- One motor drives the wheels on both sides of a pallet shuttle; this part takes its torque across the cart.
- Datum: the cart's centreline.
- Hollow-shaft reducer: bore Ø25 with keyway, 90 long, centred at -280.
- Self-aligning bearing units, bore 25, from 368 to 393 on each side, locked by set screws.
- Chain sprockets, bore Ø25 with keyway, from 412 to 438 on each side.
- Guards stand at 445 on each side.
- Torque 28 N m lasting, 84 peak, either way; all of it may go to one side. Up to 375 rpm.
- At worst one chain pulls with 2.9 kN, 49 mm outside a bearing's middle.
- 300 a year.

Every neighbour has a 25 mm bore, so the shaft can stay one diameter from end to end. Ground C45 bar is then finished as bought: sawn to 880, which ends 5 mm short of each guard, chamfered 0.3 and given its keyseats. Shoulders would only stop the reducer and bearings sliding on.

At 84 N m the shear stress is 27 MPa. The worst chain pull bends the overhang to 2,900 x 49 / 1,534 = 93 MPa.

The reducer is off centre, so the far side twists more. With 42 N m going each way, the far end turns 0.55° and the near end 0.11°, which is too little to steer the cart.

The keyseats are 8 wide and 4 deep: one 80 long under the reducer, and one 22 long under each sprocket. They are milled in line in one clamping.

The part in FreeCAD (millimetres):

```python
"""Lane shaft."""

import FreeCAD as App
import Part
from FreeCAD import Vector

SHAFT = 25
KEY_W = 8
KEY_H = 7
KEYSEAT = 4
WALL_Y = 394
WALL_T = 12
WALL_OUT = WALL_Y + WALL_T
ROWS = (10, 28.5)  # from the side wall
LANE_SHAFT_L = 880
LANE_REDUCER_Y = -280
X = Vector(1, 0, 0)
SIDES = (-1, 1)


def keyseat(z, length, d=SHAFT):
    x = d / 2 - KEYSEAT
    r = KEY_W / 2
    low = z - length / 2 + r
    high = z + length / 2 - r
    slot = Part.Wire([
        Part.LineSegment(Vector(x, r, low), Vector(x, r, high)).toShape(),
        Part.Arc(Vector(x, r, high), Vector(x, 0, high + r), Vector(x, -r, high)).toShape(),
        Part.LineSegment(Vector(x, -r, high), Vector(x, -r, low)).toShape(),
        Part.Arc(Vector(x, -r, low), Vector(x, 0, low - r), Vector(x, r, low)).toShape(),
    ])
    return Part.Face(slot).extrude(X * KEY_H)


SPROCKET_MIDDLE = sum(ROWS) / 2
LANE_KEYS = ((LANE_REDUCER_Y, 80), *[(side * (WALL_OUT + SPROCKET_MIDDLE), 22) for side in SIDES])
length = LANE_SHAFT_L
keys = LANE_KEYS
d = SHAFT

shaft = Part.makeCylinder(d / 2, length, Vector(0, 0, -length / 2))
shaft = shaft.makeChamfer(0.3, [e for e in shaft.Edges if isinstance(e.Curve, Part.Circle)])
for place, key in keys:
    shaft = shaft.cut(keyseat(place, key, d))

result = shaft
Part.show(result)
```
